- Closes the rear of a camera housing that tilts on a rover.
- The housing's end is 98 mm wide and 94 mm high, with corner radii of 6 mm on the head's side and 18 mm outside. Its walls are 3 mm, and 7 mm on the head's side.
- Four M3 threads: 9 mm from the head's side at ±39 mm height, and 86 mm from it at ±35 mm. A rubber gasket lies between.
- The cap's seat is 78.8 mm behind the tilt axis, which runs at half the housing's height. When the camera looks up, the cap's lower edge swings over a plug whose top is 116 mm below that axis. Keep 5 mm clear.
- Leave 20 mm of depth for slack in the camera's lead.
- Sun, rain and dust.
- Made for one side only, 60 a year.

Sixty hollow caps a year won't pay for a mould, and the load is only the gasket's squeeze. Printing in PA12 powder makes the hollow, the slanted underside and the deep screw holes in one go. Paint protects it from the sun.

The cap is 28 mm deep, with 24 mm of room inside. Left square, its lower rear edge would swing about 117 mm from the tilt axis and touch the plug. I cut the underside away on a slant, from 4 mm deep at the bottom to full depth 18 mm below the middle. The largest swing there is then about 108 mm, which leaves 8 mm.

The walls follow the housing, 3 mm on most sides, and the end wall is 4 mm. The screw heads sit in 6.2 mm wells and clamp 8 mm of solid plastic, close to the gasket. The slant cuts away nearly all of the lower rim of one well, the lower one on the head's side, so its screw stands out by up to 2.6 mm. It swings about 99 mm from the tilt axis, clear of the plug. The rear face has a shallow rectangular groove with a round dimple.

The part in CadQuery (millimetres):

```python
"""Left pod cap."""

import math
import cadquery as cq

POD_W = 98
POD_H = 94
POD_R = (6, 18)
POD_WALL = 3
POD_BACK = 7
POD_SCREWS = ((9, 39), (86, 35))  # across, up
POD_CAP_L = 28
POD_CAP_CUT = 26
AHEAD = (1, 0, 0)
CLEAR = {3: 3.4, 4: 4.5, 5: 5.5, 6: 6.6, 8: 9, 10: 10.5}


def outline(corners):
    """A polygon whose corners are (u, v), or (u, v, radius) where they are rounded."""
    wire = cq.Wire.makePolygon([cq.Vector(*c[:2]) for c in corners], close=True)
    for u, v, radius in corners:
        corner = min(wire.Vertices(), key=lambda p: math.dist((p.X, p.Y), (u, v)))
        wire = wire.fillet2D(radius, [corner])
    return cq.Workplane("XY").add(wire).toPending()


POD_SECTION = [(0, -POD_H / 2, POD_R[0]), (POD_W, -POD_H / 2, POD_R[1]), (POD_W, POD_H / 2, POD_R[1]), (0, POD_H / 2, POD_R[0])]
POD_PORTS = [(x, s * z) for x, z in POD_SCREWS for s in (1, -1)]
POD_ROOM_HALF = [(POD_W - POD_WALL, 28, 2), (POD_W - 18, 30, 4), (POD_W - 20, POD_H / 2 - POD_WALL, 2), (15, POD_H / 2 - POD_WALL, 2), (14, 33, 3), (POD_BACK, 32, 2)]
POD_ROOM = [(x, -z, r) for x, z, r in POD_ROOM_HALF[::-1]] + POD_ROOM_HALF
POD_MID = POD_W / 2 + 1


def pod_cap():
    """The rear of a camera housing, bevelled underneath; z runs backward from the cap's seat, y is up from the tilt axis's height.

    x runs outward from the head's side; the finished cap is mirrored, so there outward is -x.
    """
    bevel = cq.Workplane(cq.Plane((0, -POD_H / 2, POD_CAP_L - POD_CAP_CUT + 2), AHEAD, (0, 1, -1.2)))
    cap = (
        outline(POD_SECTION)
        .extrude(POD_CAP_L)
        .cut(bevel.rect(300, 300).extrude(-100))
        .faces(">Z")
        .edges()
        .filter(lambda e: e.Center().y > -15)
        .chamfer(2)
    )
    room = (
        outline(POD_ROOM)
        .extrude(POD_CAP_L - POD_WALL - 1)
        .cut(bevel.workplane(offset=POD_WALL).rect(300, 300).extrude(-100))
    )
    cap = (
        cap.cut(room)
        .copyWorkplane(cq.Workplane("XY", origin=(0, 0, POD_CAP_L)))
        .pushPoints(POD_PORTS)
        .cboreHole(CLEAR[3], 6.2, POD_CAP_L - 8)
    )

    # a groove and a dimple, 1 deep; nothing opens here
    hatch = cq.Plane((POD_MID, 22, POD_CAP_L), AHEAD, (0, 0, 1))
    island = cq.Workplane(hatch).rect(48, 22).extrude(-1).edges("|Z").fillet(1)
    groove = cq.Workplane(hatch).rect(50, 24).extrude(-1).edges("|Z").fillet(2).cut(island)
    dimple = cq.Workplane(hatch).moveTo(-18, 0).circle(4 / 2).extrude(-1)
    return cap.cut(groove).cut(dimple)


result = pod_cap().mirror("YZ")
```
